Six springs press the quartz discharge chamber of an ion source forward against the ring that closes its mouth. They must seat it without clamping the quartz hard.

- Each is held by one M4 screw on the rear face of a steel ring, 164 mm from the source's axis. That ring's bore has a radius of 141 mm.
- It presses on the rear of the chamber's rim, between radii of 125 and 140 mm. This face lies 1.8 mm ahead of the steel ring's rear face. The chamber's wall begins at 125 mm.
- Force: about 13 N each in use.
- With the grids taken out, the rim moves 1.2 mm forward onto a stop. The six must still hold the 1.7 kg chamber there.
- Vacuum, up to 350 °C, no lubricant.
- Yearly need: 240.

The force must survive 1.2 mm of travel, so the spring has to be soft and well preloaded. I chose a leaf of 0.5 mm spring-temper nickel alloy 625, which keeps its spring at 350 °C. It is laser cut and bent.

It is 20 mm wide and has 29.5 mm free between screw head and crest. Its stiffness is 3 × 207,000 × 0.208 / 29.5³ = 5 N/mm, so 13 N takes 2.6 mm. The ramp is drawn at 15°, with its crest only 0.2 mm higher than it sits. That gives just 1 N, so the leaf as drawn misses its force and would lose the rim before the stop. It must be formed another 2.4 mm higher: when free, its crest then stands 4.4 mm ahead of the steel ring's rear face. The ramp must also be steeper, 30°, so that it begins 25 mm from the screw and clears the ring's bore edge at 23 mm; at 15° it would begin at 16 mm and strike the ring. In the model, FINGER_PRESS must become 2.6 and the slope in FINGER 30. At the screw head the stress is 13 × 29.5 / 0.83 = 460 MPa.

After the rim moves 1.2 mm, 1.4 mm of preload remains. Six fingers then give about 42 N against the chamber's 17 N.

The crest lies 33 mm from the screw, at a radius of 131 mm, well inside the rim's edge. It is rounded, and its tail turns away from the quartz, ending 2 mm short of the wall.

The model, in CadQuery:

```python
"""Spring finger. Origin on the screw's axis, at the leaf's rear face; x runs inward to the source's axis, z forward."""

from math import cos, radians, sin, sqrt, tan
import cadquery as cq

CLEAR = {4: 4.5, 5: 5.5, 6: 6.6}  # clearance holes
BODY_L = 260
COVER_T = 3
GRID_T = 0.5
GRID_GAP = 0.9
BALL_D = 6
SUPPORT_SEAT_D = 5
SUPPORT_T = 6
PLATE_T = 16
CUP_L = 124
CUP_RIM_AT = 102
SPACER_Z = 200
FINGER_PRESS = 0.2
LEAF_T, LEAF_BEND, LEAF_HEEL, LEAF_TAIL = 0.5, 2, 6, 4
COVER_Z = BODY_L - COVER_T
PLATE_Z = COVER_Z - PLATE_T
SUPPORT_BALL_RISE = sqrt(BALL_D**2 - SUPPORT_SEAT_D**2) / 2
ACCEL_SUPPORT_Z = PLATE_Z - 2 * SUPPORT_BALL_RISE - SUPPORT_T
ACCEL_Z = ACCEL_SUPPORT_Z - GRID_T
SCREEN_Z = ACCEL_Z - GRID_GAP - GRID_T
SCREEN_SUPPORT_Z = SCREEN_Z - SUPPORT_T
CUP_Z = SCREEN_SUPPORT_Z - CUP_L
FINGER = (20, [0], 33, CUP_Z + CUP_RIM_AT - SPACER_Z + LEAF_T + FINGER_PRESS, 15)


def leaf_path(screws, reach, rise, slope):
    """Corners of a leaf's middle line: heel, foot of the ramp, crest, tail."""
    a = radians(slope)
    crest = rise - LEAF_T / 2 + (LEAF_BEND + LEAF_T / 2) * (1 / cos(a) - 1)
    foot = reach - (crest - LEAF_T / 2) / tan(a)
    return [(min(screws) - LEAF_HEEL, LEAF_T / 2), (foot, LEAF_T / 2), (reach, crest), (reach + LEAF_TAIL * cos(a), crest - LEAF_TAIL * sin(a))]


def leaf(width, screws, reach, rise, slope):
    a = radians(slope)
    path = leaf_path(screws, reach, rise, slope)
    # from the middle line to the upper face, at each corner
    steps = [(0, 1), (-tan(a / 2), 1), (0, 1 / cos(a)), (sin(a), cos(a))]
    upper = [(x + dx * LEAF_T / 2, z + dz * LEAF_T / 2) for (x, z), (dx, dz) in zip(path, steps)]
    lower = [(x - dx * LEAF_T / 2, z - dz * LEAF_T / 2) for (x, z), (dx, dz) in zip(path, steps)]

    def corner(point):
        return cq.selectors.NearestToPointSelector((point[0], 0, point[1]))

    holes = cq.Workplane("XY").pushPoints([(x, 0) for x in screws]).circle(CLEAR[4] / 2).extrude(LEAF_T)
    return (
        cq.Workplane("XZ")
        .polyline(lower + upper[::-1])
        .close()
        .extrude(width / 2, both=True)
        .edges(corner(upper[1]) + corner(lower[2]))
        .fillet(LEAF_BEND)
        .edges(corner(lower[1]) + corner(upper[2]))
        .fillet(LEAF_BEND + LEAF_T)
        .cut(holes)
    )


result = leaf(*FINGER)
```
